A tubular resistor is held by an earthed M5 rod through its bore, which clamps it between two earthed brackets. This part sits between core and bracket at each end, centres the core on the rod and insulates it.

- Core: 32 mm outside, 17 mm bore, both with 1% firing scatter.
- The nearest live metal on the core's outside lies 8.75 mm from its end face, up to 0.7 mm less on a short core.
- Creepage from there to the bracket: at least 14 mm, at 800 V.
- A 0.5 mm mica washer, 32 mm across, lies between this part and the bracket.
- Load: compression along the rod, and the side load of a 0.4 kg resistor in a 10 g shock, 20 N per end.
- The core's ends may pass 150 °C.
- Quantity: 4,000 a year.

Heat, voltage and a load that is mainly compression all suit steatite. Pressing and firing give the shape directly, provided it has no undercuts and its fits are loose.

It is a stepped disc. The flange is 32 mm across, like the core, and 6 mm thick. With the mica that makes 8.75 + 6 + 0.5 = 15.25 mm of creepage, and still over 14 mm on a short core.

The spigot is 6 mm long and 16.2 mm across. It leaves 0.8 mm in the nominal bore, so it enters even when the bore fires small and the spigot large. The core may therefore sit up to 0.4 mm off the spigot's centre, or 0.6 mm at the limits of scatter, which is the price of the loose fit.

The rod hole is 5.5 mm, loose on M5 for the same reason. It adds 0.25 mm, so the core may sit up to 0.65 mm off the rod's centre, or 0.84 mm at the limits of scatter. Chamfers of 1 mm on the spigot's tip and the flange's outer rim ease entry and avoid sharp edges that chip.

CAD program (build123d, mm):

```python
"""End insulator."""

from build123d import *

M5_CLEAR = 5.5
CORE_D = 32
CORE_BORE = 17
CAP_T = 6
SPIGOT_L = 6
SPIGOT_D = CORE_BORE - 0.8
ON = (Align.CENTER, Align.CENTER, Align.MIN)
UNDER = (Align.CENTER, Align.CENTER, Align.MAX)

with BuildPart() as cap:
    Cylinder(CORE_D / 2, CAP_T, align=UNDER)
    Cylinder(SPIGOT_D / 2, SPIGOT_L, align=ON)
    rims = cap.edges().filter_by(GeomType.CIRCLE).sort_by(Axis.Z)
    chamfer([rims[0], rims[-1]], 1)
    Hole(M5_CLEAR / 2)

result = cap.part
```
